A battery pack slides out through the front of a carrier's body; this piece frames that doorway. Datum: x from the pack's centreline, z from the floor's top face.

- Pack: 258 wide; battery lids at z 170, out to x ±127; live terminals at x ±67, with boots up to z 191.
- If the pack lifts or tilts on its way, no terminal may touch the frame.
- Hatch: top edge z 205, held by M6 screws at x ±115, z 188; its 6 mm sponge strip needs a flat face round the doorway.
- Front panels end at x ±143 and need backing. Behind them, the isolator reaches in to x -150, and the gauge's ring nut to x 154 and up to z 178.
- Body centre is at x 32. From there: wall flanges start at ±207, deck rails at ±203, from z 209 up; deck underside z 239. A 9 mm sponge strip seals rails and deck.
- Rain and dust; 300 a year.

A flat face for the sponge and an odd-shaped opening suit one laser-cut plate, here 3 mm S235 without bends.

The doorway is 270 mm wide, 6 mm clear of the pack on each side. At z 176 it steps in by 30 mm a side, to x ±105. These ledges lie over the plastic lids and catch them after 6 mm of lift. The terminals' boots are then still 4 mm below the doorway's top at z 201. Above the ledges the opening slopes in to x ±90, still outside the terminals.

The hatch's strip bears on the 4 mm between z 201 and 205, which is narrow but continuous. The jambs are 14 mm wide and end at x ±149, so they back the panels' edges by 6 mm and miss the isolator by 1 mm.

The top passes between the wall flanges, then narrows to 6 mm from the rails and the deck, which squeezes their 9 mm strip by a third. Two 8.7 mm holes take M6 clinch nuts.

CAD program (build123d, mm):

```python
"""Header. The hatch's door frame, welded behind both panels.

Drawn in front view, x from the body's centre and y up from the ground: the brief's datum is at (-32, 163).
"""

from build123d import *

SHEET = 3
CLINCH_NUTS = {4: (5.4, 7.9, 2), 6: (8.7, 11, 4)}  # hole, diameter, height
CLINCH_HOLE = CLINCH_NUTS[6][0]
DECK_TOP = 405
RIB = (30, 30, 2, 4)  # width, height, wall, corner radius
DECK_SHIM = (12, 18, 1)  # DIN 988, picked from 0.1 to 2 to fill the gap between the body's walls and the deck's mounts
SEAL_GAP = 6
BODY_HALF = 232
FLOOR_Z = 160
BODY_TOP = DECK_TOP - SHEET - RIB[1]
FLOOR_TOP = FLOOR_Z + SHEET
MOUNT_X = BODY_HALF + DECK_SHIM[2]
WALL_FLANGE = 25
RAIL_IN = MOUNT_X - RIB[0]
END_HALF, END_TOP = RAIL_IN - SEAL_GAP, DECK_TOP - SHEET - SEAL_GAP  # the header rises between the deck's rails
SHOULDER_HALF = BODY_HALF - WALL_FLANGE - 0.5
HATCH_X = -32
HATCH_SCREW_DX = 115
HATCH_SCREW_Z = 351
DOORWAY_W, DOORWAY_TOP, JAMB_W, HEADER_LOW = 270, 364, 14, 347
DOORWAY_CORNER = (45, 25, 30)  # width, height, and the ledge that catches the blocks' lids before their terminals' bolts and boots reach the header


def pattern(at, across=0, along=0):
    """Two or four places about a centre."""
    return sorted({(at[0] + i * across / 2, at[1] + j * along / 2) for i in (-1, 1) for j in (-1, 1)})


HATCH_HOLES = pattern((HATCH_X, HATCH_SCREW_Z), 2 * HATCH_SCREW_DX)


def both_sides(half, middle=0):
    """An outline that is the same right and left of its middle."""
    return [(middle + x, z) for x, z in half] + [(middle - x, z) for x, z in reversed(half)]


END_OUTLINE = [(SHOULDER_HALF, BODY_TOP), (END_HALF, BODY_TOP), (END_HALF, END_TOP - 4), (END_HALF - 4, END_TOP)]

half, (corner_w, corner_h, ledge) = DOORWAY_W / 2, DOORWAY_CORNER
with BuildPart() as header:
    with BuildSketch():
        Polygon(*both_sides([(SHOULDER_HALF, HEADER_LOW), *END_OUTLINE]), align=None)
        with Locations((HATCH_X, FLOOR_TOP)):
            Rectangle(DOORWAY_W + 2 * JAMB_W, HEADER_LOW - FLOOR_TOP, align=(Align.CENTER, Align.MIN))
        Polygon(*both_sides([(half, FLOOR_TOP), (half, DOORWAY_TOP - corner_h), (half - ledge, DOORWAY_TOP - corner_h),
                             (half - corner_w, DOORWAY_TOP)], HATCH_X), align=None, mode=Mode.SUBTRACT)
    extrude(amount=SHEET)
    with Locations(*HATCH_HOLES):
        Hole(CLINCH_HOLE / 2)

result = header.part
```
